On an accelerator card a cooler rests on a bare processor die. This part pulls the two together from behind the board.

- Load on the die: 100 to 160 N, set by geometry and not by screw torque, and little changed by 0.2 mm of error in post height.
- The cooler has four posts with M2.5 threads, at ±32 mm in both directions from the die's centre. They pass freely through the board and end 0.43 mm behind it.
- Screw heads are Ø4.5 x 0.8 mm.
- The part bears on the board behind the 45 mm square processor, through a 0.25 mm insulating film.
- Nothing may stand more than 2.67 mm behind the board. Outside a Ø46 mm window, and Ø7 mm holes over the posts, a cover plate begins at 1.8 mm.
- Warm, dry air; 30,000 a year.

With under 2.7 mm of depth, the spring has to be flat: a ring with four arms, stamped from 1 mm hard 301 stainless strip.

The ring is 44 mm outside and 28 mm inside, so it bears behind the processor. Each 7 mm wide arm reaches 20.3 mm from its bend to the post. The screws pull the arms down 7.5° until they bottom on the posts, so torque doesn't matter. That is 2.6 mm of travel, and 0.2 mm of post error changes the load by about 8%.

The load is estimated at 135 N, still to be tested, or 34 N an arm. Fillets of 2 mm widen the arm roots. Where they run out, bending stress is 34 x 21.9 x 6 / (7 x 1²) = 640 MPa, within reach of hard strip.

Fitted, the arms lie 0.5° off flat and end 1.43 mm behind the board, under the cover plate. The program draws them so. The press tool must leave them 8° off flat, away from the board: stamped as drawn, they would meet the posts without any pull.

The part in CadQuery (millimetres):

```python
"""Retention spring, drawn as fitted; made, its free arms stand 8 degrees off flat.

z = 0 is the ring's face on the film, 0.25 mm behind the board, and +z points away from the board.
The ring is drawn flat, though under load its bore lifts about 0.8 mm.
"""

import math
import cadquery as cq

M25_CLEAR = 2.9
POST_OUT = 32
SPRING_T = 1
SPRING_D = 44
SPRING_BORE = 28
ARM_W = 7
ARM_ROOT = 25
ARM_L = POST_OUT * math.sqrt(2) - ARM_ROOT
ARM_ANGLE = 0.5

arm = (
    cq.Workplane("XY", origin=(ARM_ROOT, 0, 0))
    .transformed(rotate=(0, -ARM_ANGLE, 0))
    .moveTo(-0.02, -ARM_W / 2)
    .lineTo(ARM_L, -ARM_W / 2)
    .threePointArc((ARM_L + ARM_W / 2, 0), (ARM_L, ARM_W / 2))
    .lineTo(-0.02, ARM_W / 2)
    .close()
    .moveTo(ARM_L, 0)
    .circle(M25_CLEAR / 2)
    .extrude(SPRING_T)
)

spring = cq.Workplane("XY").circle(SPRING_D / 2).extrude(SPRING_T)
for way in (45, -45):
    bar = cq.Workplane("XY").rect(2 * ARM_ROOT, ARM_W).extrude(SPRING_T)
    spring = spring.union(bar.rotate((0, 0, 0), (0, 0, 1), way))
spring = (
    spring.edges("|Z")
    .filter(
        lambda e: abs(math.hypot(e.Center().x, e.Center().y) - SPRING_D / 2) < 0.01
        and abs(e.Center().y) > 1
    )
    .fillet(2)
    .faces(">Z")
    .workplane(origin=(0, 0, 0))
    .hole(SPRING_BORE)
)
for way in (45, 135, 225, 315):
    spring = spring.union(arm.rotate((0, 0, 0), (0, 0, 1), way))

result = spring
```
